A cart's control box, with a camera in it, has to be held above the middle of the deck's front edge. The support rises from one corner of the deck and then turns level, inward over the deck.

The datum is the upright's axis at the deck's surface. An 8 mm foot plate lies on the deck; keep the lower end 2 mm off the deck, for a weld. The level part's axis is 850 mm up. The box's side wall is 91 mm inward, and from there on the support must be straight. A flange sits on it from 96 to 101 mm, and a bracket grips its flanks from 106 mm and needs about 25 mm of length.

A cable with a 13 x 10 mm plug must run inside. People push the box with 300 N in any direction, up to 920 mm above the deck, or lean on it 336 mm inward. The camera should sway little. 200 a year.

A round tube with one square bend does it all: it resists a push from any side, hides the cable and has no joint at the corner. I take S235 tube of 45 x 2.5 mm.

The push acts 912 mm above the foot plate: 274 N m on 3,361 mm³, or 81 MPa. Fore and aft at the box's far end it also twists the tube, which makes 85. Leaning on the box gives 101 N m and 30 MPa. Strength alone would allow a 32 mm tube, at 173 MPa. But its top would sway 14 mm under the push, against 4.8 mm here, and the camera rides on it.

The bend has a radius of 72 mm at the centre line. It ends 19 mm before the box's wall, so flange and bracket sit on straight tube. A mandrel keeps the bend round, and the 40 mm bore passes the plug easily. The level leg ends 136 mm inward, which gives the bracket 30 mm to hold.

The part in CadQuery (millimetres):

```python
"""Post. The origin is on the upright's axis at its lower end, 2 mm above the deck's surface; +X is inward."""

import cadquery as cq

DECK_T = 3
TUBE_H = 40
FRAME_Z = 292
FRAME_TOP = FRAME_Z + TUBE_H
DECK_Z = FRAME_TOP + DECK_T
POST_X = -226
POST_TOP = 1185
POST_D, POST_WALL = 45, 2.5
POST_BEND = 72  # the tightest that the tube bears over a mandrel
POST_END_X = -90
POST_Z = DECK_Z + 2

path = (
    cq.Workplane("XZ")
    .moveTo(0, 0)
    .lineTo(0, POST_TOP - POST_Z - POST_BEND)
    .tangentArcPoint((POST_BEND, POST_BEND), relative=True)
    .lineTo(POST_END_X - POST_X, POST_TOP - POST_Z)
)

post = (
    cq.Workplane("XY")
    .circle(POST_D / 2)
    .circle(POST_D / 2 - POST_WALL)
    .sweep(path)
)

result = post
```
